An office chair's tilt mechanism sits on the upper cone of its gas lift, and this part receives that cone. Measure upwards from the point where the cone is 28 mm in diameter. From there it narrows by 1 in 20 on diameter and ends at 40 mm. The lift's button stands above it, and the finger that presses the button comes down to 41.4 mm. Two 3 mm plates of structural steel hold your part, each through a 36.2 mm hole: one plate lies from 2 to 5 mm, the other from 32.5 to 35.5 mm. The cone has to hold by friction alone. The worst load is 1,110 N down together with 180 Nm of bending, when someone shoves the chair's back. Indoor use, 20,000 a year.

The part has to grip a cone and join two steel plates, so I make it a plain sleeve of S235, turned from thick tube and welded to both. The outside is 36 mm, which slips through the plates' holes. The bore starts at 28 mm and follows the cone, leaving a wall of 4 mm at the mouth and nearly 5 mm at the top.

It is 38 mm tall. That uses almost the whole cone to resist bending, yet stops 3.4 mm below the button's finger. The 180 Nm presses on the bore's ends with about 6 × 180,000 / (27 × 38²) = 28 MPa, far below yield. Both edges of the mouth have a 0.5 mm chamfer, which leads the cone in. The bore is masked during coating, because paint would spoil the taper's grip.

The model, in FreeCAD:

```python
"""Taper socket."""

import FreeCAD as App
import Part
from FreeCAD import Vector

CYLINDER_D = 28
TAPER = 1 / 20
SOCKET_D = 36
SOCKET_H = 38

r, mouth = SOCKET_D / 2, CYLINDER_D / 2  # bore: DIN 4550 cone, 28 mm, 1 in 20
bore = Part.makeCone(mouth, mouth - TAPER * SOCKET_H / 2, SOCKET_H)
socket = Part.makeCylinder(r, SOCKET_H).cut(bore).Solids[0]

bottom = min(socket.Faces, key=lambda f: f.CenterOfMass.z)
socket = socket.makeChamfer(0.5, bottom.Edges)

result = socket
Part.show(result)
```
